Lower deck of a wall-climbing bridge robot, ten a year. Datum: centre of its top face, x right, y rearward, in mm.

M3 screws join it to frame bars on top at (±28, ±189) and (±85, ±189); brackets beneath, 5 below the bars, at (±188.5, ±88) and (±188.5, ±202), heads flush on top; housing posts (±72, −105); electrode bridge (±45, −215) and (±45, −233); mast feet, by 2.9 mm tapping screws, (±68.9, −232.3), (±92.9, −208.3), (−12, 232) and (12, 208).

Leave free: wheels and rails, |x| 104 to 180, |y| up to 223; suction unit and rear motors, |x| up to 180, y −88 to 171; front motors, 36 wide about y −153, from |x| 39 outwards; electrode fork, |x| up to 30, forward of y −215.

It carries about 0.5 kg of electrode and mast in any attitude, in sun and spray. Outline within 450 × 600.

The plate carries little but must leave room for nearly everything, so it is a frame of webs. ASA sheet stands sun and spray and is light. The 5 mm thickness fills the gap between bars and brackets, and a router cuts the whole outline from flat sheet without tooling.

At 390 × 480 mm, the side openings leave an 11.5 mm rim for the bracket screws and 14 mm strips at the ends. The openings clear the wheels by 3 mm at the ends and the front motors by 3 mm all round. An 80 × 36 mm notch lets the electrode fork rise through the deck.

Eleven further windows take out about 60 g. Inside corners have a 5 mm radius, which spares them sharp notches. The screw holes are 3.4 mm; those over the brackets are countersunk for flush heads.

CAD program (FreeCAD, mm):

```python
"""Chassis plate. z = 0 is its underside; the top face, the brief's datum, is at z = 5."""

from math import cos, radians, sin
import FreeCAD as App
import Part
from FreeCAD import Vector

SIDES = (-1, 1)
m3_clear = 3.4
sink_d = 6.72  # ISO 10642 M3
bogie_y = 153  # the rear bogies repeat the front ones
corner_y = 202
cross_y = 70
bar_y = 189
deck_screw_x = (-85, -28, 28, 85)
bumper_screw_x = 188.5
deck_w = 390
deck_l = 480
deck_t = 5
deck_r = 20
slot_from, slot_to, slot_l, inside_r = 103.5, 183.5, 452, 5
notch_w, notch_l = 80, 36
well_from, well_l, bay_from, bay_to = 36, 42, -93, 174  # openings for the front motors, and for the suction unit and the rear motors
deck_windows = [(0, -139, 54, 70), *[(x, end * bar_y, 44, 14) for x in (-56.5, 0, 56.5) for end in SIDES], *[(side * x, y, w, l) for side in SIDES for x, y, w, l in ((50, -112, 24, 21), (61, 218, 66, 22))]]  # middle, width, length
handle_screw_y = 106
housing_post_x = 72
housing_post_y = -105
plunger_y = -224
bridge_w = 100
bridge_leg = 10
bridge_screw_y = 9
mast_y = -20
foot_screw = 12
foot_reach = 216
strut_azimuth = 22
rear_foot_y = 220


def corners(x, y):
    return [(a * x, b * y) for a in SIDES for b in SIDES]


def block(x, y, width, length):
    """A box as thick as the deck, with its middle at x, y."""
    return Part.makeBox(width, length, deck_t, Vector(x - width / 2, y - length / 2, 0))


def round_corners(solid, radius):
    return solid.makeFillet(radius, [e for e in solid.Edges if e.BoundBox.ZLength > deck_t / 2])


def drill(points, d):
    return [Part.makeCylinder(d / 2, deck_t, Vector(x, y, 0)) for x, y in points]


def countersink(points):
    sink_h = (sink_d - m3_clear) / 2
    cones = [Part.makeCone(m3_clear / 2, sink_d / 2, sink_h, Vector(x, y, deck_t - sink_h)) for x, y in points]
    return cones


handle_link_y = (cross_y + handle_screw_y) / 2
deck_screws = [(x, end * bar_y) for end in SIDES for x in deck_screw_x]
bumper_screws = corners(bumper_screw_x, corner_y) + corners(bumper_screw_x, handle_link_y)
bridge_screws = corners((bridge_w - bridge_leg) / 2, bridge_screw_y)
housing_posts = [(side * housing_post_x, housing_post_y) for side in SIDES]
foot_x, foot_y = foot_reach * sin(radians(strut_azimuth)), mast_y - foot_reach * cos(radians(strut_azimuth))
feet = [(-foot_x, foot_y), (foot_x, foot_y), (0, rear_foot_y)]
foot_holes = [[(foot_screw, -foot_screw), (-foot_screw, foot_screw)], [(-foot_screw, -foot_screw), (foot_screw, foot_screw)], [(-foot_screw, foot_screw), (foot_screw, -foot_screw)]]
foot_screws = [(x + a, y + b) for (x, y), holes in zip(feet, foot_holes) for a, b in holes]

plate = round_corners(block(0, 0, deck_w, deck_l), deck_r)

slots = [block(side * (slot_from + slot_to) / 2, 0, slot_to - slot_from, slot_l) for side in SIDES]
wells = [block(side * (well_from + slot_to) / 2, -bogie_y, slot_to - well_from, well_l) for side in SIDES]
bay = block(0, (bay_from + bay_to) / 2, 2 * slot_to, bay_to - bay_from)
notch = block(0, -deck_l / 2, notch_w, 2 * notch_l)
windows = [block(x, y, width, length) for x, y, width, length in deck_windows]
openings = bay.multiFuse(slots + wells).removeSplitter().Solids + [notch] + windows
plate = plate.cut([round_corners(opening, inside_r) for opening in openings])

plain_screws = deck_screws + foot_screws + housing_posts + [(x, y + plunger_y) for x, y in bridge_screws]
plate = plate.cut(drill(plain_screws + bumper_screws, m3_clear))
plate = plate.cut(countersink(bumper_screws))

result = plate
Part.show(result)
```
